An ultrasonic sensor looks forward from the deck of a small classroom robot car. This part holds it upright.

Datum: the deck's top face, midway between two slots.

- Deck: 3 mm thick; slots 5.3 wide and 3.3 deep front to back at 6.5 mm left and right; one 3.4 mm hole at the datum, reached from below.
- Behind: the deck is free for 14 mm from the datum; then comes the controller board.
- Sensor: middle 42 mm above the deck; two 16 mm round transducers 26 mm apart, passing through to the front; a crystal stands between them; four holes on 41 x 16.5 mm.
- Load: 8 N pushing straight back at the sensor's middle, when the car drives under a ledge.
- Must come off with a screwdriver.
- 300 a year, used indoors.

The deck's slots take a 3 mm sheet, so this is a flat plate of laser-cut MDF, with two ribs glued to its back. Two tabs place it, and one M3 screw from below pulls on a nut in a T-slot.

The head is 60 x 25 mm with rounded ends. Its two 17 mm eyes and the 12 x 21 mm cut-out for the crystal run into one opening. Sensor holes of 2.8 mm leave a web of about 1.2 mm to the eyes.

The stem is 18 mm wide. Without ribs it would be weakest beside the nut, where 12.2 mm is left: 8 N x 38 mm / (12.2 x 9/6) = 17 MPa, just under the 18 MPa allowed for short loads in MDF.

The joint would be weaker still. A bare stem tips on its edge, 1.5 mm from the screw, so the screw pulls 8 x 42/1.5 = 224 N on about 6 mm² of MDF. The nut would sink in at full load: that is 37 MPa, and MDF bears about 12 MPa on its edge. So two ribs of the same sheet, 10 mm deep and 28 mm high, are glued upright to the back of the stem, flush with its sides and standing on the deck. The stem then tips 11.5 mm from the screw, which pulls 8 x 42/11.5 = 29 N, or 5 MPa under the nut. The stem itself is weakest just above the ribs: 8 x 14/(18 x 9/6) = 4 MPa.

The load pulls at the foot of the two glued edges with 29 x 10/(6 x 28²/6) = 0.4 MPa, and MDF holds about 0.6 MPa across its thickness. The laser's char is sanded off these edges first, so that the wood glue holds as well. The ribs end 2.5 mm short of the controller's place, and the sensor's plug, about 10 mm wide, fits in the 12 mm between them.

The part in build123d (millimetres):

```python
"""Sensor bracket, drawn lying flat: y is up from the deck's top face, and z runs back from the plate's front face, which is 1.5 mm ahead of the datum."""

from build123d import *

SHEET = 3
TAB_LEAD = 0.5
M3_HOLE = 3.4  # ISO 273 medium
NUT_POCKET = (5.8, 2.7)  # ISO 4032 M3
NUT_SEAT = 4  # from a plate's edge to the nut
T_SLOT_DEPTH = 8.5
STEM_W, STEM_TAB = 18, 5
STEM_TAB_PITCH = STEM_W - STEM_TAB
STEM_BLEND = 1
RIB_DEPTH, RIB_H = 10, 28  # the stem tips on the ribs' far ends, well away from its screw
HEAD, HEAD_Z = (60, 25), 42
EYE_D, EYE_PITCH = 17, 26
CRYSTAL_CUTOUT = (12, 21)
SENSOR_HOLES = (41, 16.5)
SENSOR_HOLE = 2.8  # leaves a web to the eye


def tab(width):
    """A tab that stands on the x axis, with lead-in chamfers."""
    with BuildSketch() as sketch:
        Rectangle(width, SHEET, align=(Align.CENTER, Align.MIN))
        chamfer(sketch.vertices().group_by(Axis.Y)[-1], TAB_LEAD)
    return sketch.sketch


def t_slot():
    """The channel of an M3 screw and the pocket of its nut, below an edge on the x axis."""
    with BuildSketch() as sketch:
        Rectangle(M3_HOLE, T_SLOT_DEPTH, align=(Align.CENTER, Align.MAX))
        with Locations((0, -NUT_SEAT)):
            Rectangle(*NUT_POCKET, align=(Align.CENTER, Align.MAX))
    return sketch.sketch


with BuildPart() as bracket:
    with BuildSketch() as outline:
        Rectangle(STEM_W, HEAD_Z, align=(Align.CENTER, Align.MIN))
        with GridLocations(STEM_TAB_PITCH, 0, 2, 1):
            add(tab(STEM_TAB), rotation=180)
        add(t_slot(), rotation=180, mode=Mode.SUBTRACT)
        with Locations((0, HEAD_Z)):
            SlotOverall(*HEAD)
            RectangleRounded(*CRYSTAL_CUTOUT, 1, mode=Mode.SUBTRACT)
            with GridLocations(EYE_PITCH, 0, 2, 1):
                Circle(EYE_D / 2, mode=Mode.SUBTRACT)
            with GridLocations(*SENSOR_HOLES, 2, 2):
                Circle(SENSOR_HOLE / 2, mode=Mode.SUBTRACT)
        chin = outline.vertices().filter_by_position(Axis.Y, HEAD_Z - HEAD[1] / 2 - 1, HEAD_Z - HEAD[1] / 2 + 1)
        fillet(chin.sort_by(Axis.X)[1:3], STEM_BLEND)
    extrude(amount=SHEET)
    with BuildSketch(Plane.XY.offset(SHEET)):  # two ribs of the same sheet, glued to the stem's back
        with GridLocations(STEM_W - SHEET, 0, 2, 1):
            Rectangle(SHEET, RIB_H, align=(Align.CENTER, Align.MIN))
    extrude(amount=RIB_DEPTH)

result = bracket.part
```
